A rubber lip seal, 4.2 mm wide, sits on an open 15 mm seat at the rear of a piston and needs an end wall that keeps it there for good. The seat is 4.6 mm long and ends in a flat shoulder of 14.4 mm diameter, from which a plain stainless stub of 8 mm stands out by 2.4 mm; the bore round it is 21 mm, and nothing may reach past the stub's end. Air pressure holds the seal inwards, so the part bears only the seal's drag, in greased air; a robot pushes it on from behind, and 24,000 a year are needed.

The load is small and the stub is plain, so a groove and clip would be wasted work. A disc of 0.25 mm stainless spring strip with claws goes on in one push and bites if it is pulled back. A progressive die pierces, bends and blanks it.

The disc is 18 mm across: it covers the seal's inner leg and leaves 1.5 mm to the bore all round. Six claws, each 3 mm wide, are bent up by 30°. Free, their tips lie about 0.12 mm inside the stub's surface, so they spring outwards as they slide on. They stand about 1.3 mm high, below the stub's end.

The hole between the claws is a hexagon whose corners reach 7.16 mm from the centre, just inside the shoulder's 7.2 mm. The seal therefore finds no opening to creep into.

CAD program (CadQuery, mm):

```python
"""Push nut."""

import math
import cadquery as cq

STUB_D = 8
PUSH_NUT_D, PUSH_NUT_T, CLAWS, CLAW_W, CLAW_ROOT, CLAW_ANGLE, CLAW_BEND_R, CLAW_BITE = 18, 0.25, 6, 3, 6.2, 30, 1.2, 0.12  # free


def polar(r, angle):
    return r * math.cos(math.radians(angle)), r * math.sin(math.radians(angle))


def claw_leg():
    """The straight length of a push nut's claw beyond its bend."""
    turn = math.radians(CLAW_ANGLE)
    return (CLAW_ROOT - (CLAW_BEND_R + PUSH_NUT_T) * math.sin(turn) - STUB_D / 2 + CLAW_BITE) / math.cos(turn)


centre, way = cq.Vector(CLAW_ROOT, PUSH_NUT_T + CLAW_BEND_R), cq.Vector(*polar(claw_leg(), 180 - CLAW_ANGLE))
outer_mid, outer_end = (centre + cq.Vector(*polar(CLAW_BEND_R + PUSH_NUT_T, 270 - a)) for a in (CLAW_ANGLE / 2, CLAW_ANGLE))
inner_mid, inner_end = (centre + cq.Vector(*polar(CLAW_BEND_R, 270 - a)) for a in (CLAW_ANGLE / 2, CLAW_ANGLE))

nut = (
    cq.Workplane("XY")
    .transformed(rotate=(0, 0, 180 / CLAWS))
    .circle(PUSH_NUT_D / 2)
    .polygon(CLAWS, 2 * CLAW_ROOT / math.cos(math.pi / CLAWS))
    .extrude(PUSH_NUT_T)
)
claw = (
    cq.Workplane("XZ")
    .moveTo(CLAW_ROOT, 0)
    .threePointArc(outer_mid, outer_end)
    .lineTo(*(outer_end + way).toTuple()[:2])
    .lineTo(*(inner_end + way).toTuple()[:2])
    .lineTo(*inner_end.toTuple()[:2])
    .threePointArc(inner_mid, (CLAW_ROOT, PUSH_NUT_T))
    .close()
    .extrude(CLAW_W / 2, both=True)
)
for i in range(CLAWS):
    nut = nut.union(claw.rotate((0, 0, 0), (0, 0, 1), i * 360 / CLAWS))

result = nut
```
